The main brush of a robot vacuum cleaner is a hollow ABS core. It needs an end piece that takes the drive and closes the core.

With the core's end face as zero, and positive outwards:
- the core is 22 mm outside; its bore is 16.4 mm at the mouth and narrows by 0.6 degrees per side;
- rubber and bristle strips lie in open channels along the core and should not creep out at this end;
- the driving socket is 6.6 mm square with corners rounded to 0.8 mm, flares to 7.4 mm at its mouth at 4.5 mm, narrows to 6.5 mm, and has its floor at 9.2 mm;
- a fixed wall stands at 4.6 mm beside the socket, and the edge of a guard at 3.5 mm, from 6.5 mm below the axis downwards.

Peak torque is 0.15 N m. The owner takes the brush out often. The joint with the core is permanent. 20,000 a year.

The joint is permanent and the core is ABS, so the plug is moulded in ABS too and glued in.

A hollow spigot goes 8 mm into the bore and follows its taper with a few hundredths of clearance for the glue. Over about 400 mm² the torque shears that glue at under 0.1 MPa. A flange, 24 mm across and 1.8 mm thick, covers the ends of the channels and still clears the guard's edge by 1.7 mm.

The peg is 6.4 mm square at its root and slims with draft, so it slides freely in the socket. It ends at 9.0 mm, 0.2 mm short of the floor. Its corners are rounded and its last 0.7 mm tapers sharply, which helps the owner find the socket by feel.

Torsion in the peg is about 150 / (0.208 × 6.26³) = 3 MPa. That leaves room to core it from inside with a hole about 3 mm wide, which avoids a sink mark.

The part in CadQuery (millimetres):

```python
"""Drive plug. z points outwards along the core's axis; the core's end face lies at z = 78.5, not at zero."""

import math
import cadquery as cq

DRAFT = 0.6
CORE_BORE = 16.4
CORE_ENDS = (-76.5, 78.5)


def pad(size, r, z0, z1, draft=DRAFT):
    """A square with rounded corners at z0, extruded to z1 and narrowing on the way."""
    face = cq.Sketch().rect(size, size).vertices().fillet(r)
    return cq.Workplane("XY", origin=(0, 0, z0)).placeSketch(face).extrude(z1 - z0, taper=draft)


def rod(d, z0, z1, draft):
    """A round pin or hole that is d across at z1, and wider by its draft at z0."""
    length = z1 - z0
    return (
        cq.Workplane("XY", origin=(0, 0, z0))
        .circle(d / 2 + length * math.tan(math.radians(draft)))
        .extrude(length, taper=draft)
    )


SQUARE_END = CORE_ENDS[1] + 9


def end_plug():
    """Flange and spigot at the driven end of the core."""
    z, r = CORE_ENDS[1], CORE_BORE / 2
    profile = [(0, 1.8), (12, 1.8), (12, 0), (r - 0.02, 0), (r - 0.12, -7.5), (r - 0.5, -8), (r - 1.7, -8), (r - 1.8, 0), (0, 0)]
    return (
        cq.Workplane("XZ")
        .polyline([(x, z + h) for x, h in profile])
        .close()
        .revolve(360, (0, 0), (0, 1))
    )


z = CORE_ENDS[1]
plug = (
    end_plug()
    .union(pad(6.4, 0.9, z + 1.8, SQUARE_END - 0.7))
    .union(pad(6.2, 0.9, SQUARE_END - 0.7, SQUARE_END, 30))
    .cut(rod(3, z, z + 7.4, 1))
)

result = plug
```
